A clamp's threaded nose passes through a panel, and this nut pulls the clamp's shoulder tight against it.
- Thread on the nose: M20 x 1.5. The nose reaches 16 mm from the shoulder, and its first 1.5 mm is chamfered.
- The panel is up to 8 mm thick, with a 20.5 mm hole. The whole nut should sit on full thread even then.
- Working load: 1,330 N along the axis, away from the panel's rear face, on top of the tightening.
- It is tightened with an ordinary open spanner.
- Width over everything: 40 mm at most, as clamps stand in rows.
- Wet wash-down every day.
- Yearly need: 20,000.

The nose leaves 16 − 8 − 1.5 = 6.5 mm for the nut on the thickest panel. A standard thin M20 nut is 10 mm high, so this one has to be made. I set it at 6 mm, which still gives four threads.

It is cut from 30 mm hexagon bar, the usual spanner size for M20, and measures 34.6 mm over its corners. The material is 304, for the washing; the thread needs paste against galling. Outside the 20.5 mm hole the 29.5 mm face has 353 mm² to bear on, so 1,330 N presses the panel with under 4 MPa.

Drilling and tapping in the same chucking as the seating face keeps that face square to the thread. Both faces have their corners turned off at 30°, so either can go against the panel without digging in.

CAD program (CadQuery, mm):

```python
"""Mounting nut."""

from math import cos, radians, tan
import cadquery as cq

NOSE_D = 20
NUT_FLATS, NUT_HEIGHT, NUT_FACE_D, NUT_CHAMFER_ANGLE = 30, 6, 29.5, 30


def hexagon(flats, height, face_d, both=True):
    """A hexagon on z = 0 with its corners turned off at the top, or at both faces."""
    drop = (flats - face_d / 2) * tan(radians(NUT_CHAMFER_ANGLE))
    part = cq.Workplane("XY").polygon(6, flats / cos(radians(30))).extrude(height)
    for z, way in [(height, -1), (0, 1)][: 1 + both]:
        corners = (
            cq.Workplane("XZ")
            .polyline([(face_d / 2, z), (flats, z), (flats, z + way * drop)])
            .close()
            .revolve(360, (0, 0, 0), (0, 1, 0))
        )
        part = part.cut(corners)
    return part


nut = (
    hexagon(NUT_FLATS, NUT_HEIGHT, NUT_FACE_D)
    .faces(">Z")
    .workplane(origin=(0, 0, NUT_HEIGHT))
    .hole(NOSE_D)
)

result = nut
```
